Eleven of these plates stand in a row in each pole of a three-pole breaker, 3.3 million a year, and must draw in a short-circuit arc of up to 10 kA, divide it into a chain of short arcs and cool them. They stand at 1.75 mm pitch between two electrodes 20.1 mm apart, held at both sides by insulating sheets 1.2 mm thick whose inner faces are 12.4 mm apart and whose slots are 0.9 mm wide and 8.92 mm high. Measured from the middle of the slots, the arc arrives from above through a channel 7.2 mm wide that ends 9 mm up, case ribs 12.6 mm apart pass the plates' sides from 6.6 to 7.8 mm up, and the room ends 6.6 mm down, where the gas leaves.

Each gap between plates holds a short arc of about 25 V, so eleven plates and two electrodes give 12 x 25 = 300 V against the supply. Thickness takes away from the gaps: at 0.9 mm, 0.85 mm stays open between plates.

Steel is needed because it attracts the arc magnetically. Flat DC01, blanked in one outline and nickel-plated, suits millions of pieces.

The notch starts about 9 mm wide at the upper edge, so the whole 7.2 mm channel opens into it. It narrows over 5 mm to a slot 1.8 mm wide and ends 8 mm deep. Steel on both sides pulls the arc down to the slot's end, and 7 mm of solid plate below it takes the heat.

The body is 12.4 mm wide and 15 mm high, which passes between the ribs. Side lugs 9 mm high widen it to 14.6 mm. They grip the slots with 0.08 mm of interference and end 0.1 mm inside the sheets' outer faces.

The part in CadQuery (millimetres):

```python
"""Splitter plate."""

import cadquery as cq

PLATE_T = 0.9
PLATE_HALF = 6.2
PLATE_LUG = 9
PLATE_SIDE = [(PLATE_HALF, -6.5, 0.6), (PLATE_HALF, -PLATE_LUG / 2), (7.3, -PLATE_LUG / 2, 0.3), (7.3, PLATE_LUG / 2, 0.3),
              (PLATE_HALF, PLATE_LUG / 2), (PLATE_HALF, 8.5, 0.6), (4.2, 8.5, 0.6), (0.9, 3.5, 1), (0.9, 0.5, 0.8)]
PLATE = PLATE_SIDE + [(-x, *rest) for x, *rest in reversed(PLATE_SIDE)]


def outline(corners, thickness):
    """Extrudes a polygon; a third number rounds that corner."""
    body = cq.Workplane("XY").polyline([corner[:2] for corner in corners]).close().extrude(thickness)
    for x, y, *radius in corners:
        if radius:
            corner = cq.selectors.NearestToPointSelector((x, y, thickness / 2))
            body = body.edges("|Z").edges(corner).fillet(radius[0])
    return body


plate = outline(PLATE, PLATE_T)

result = plate
```
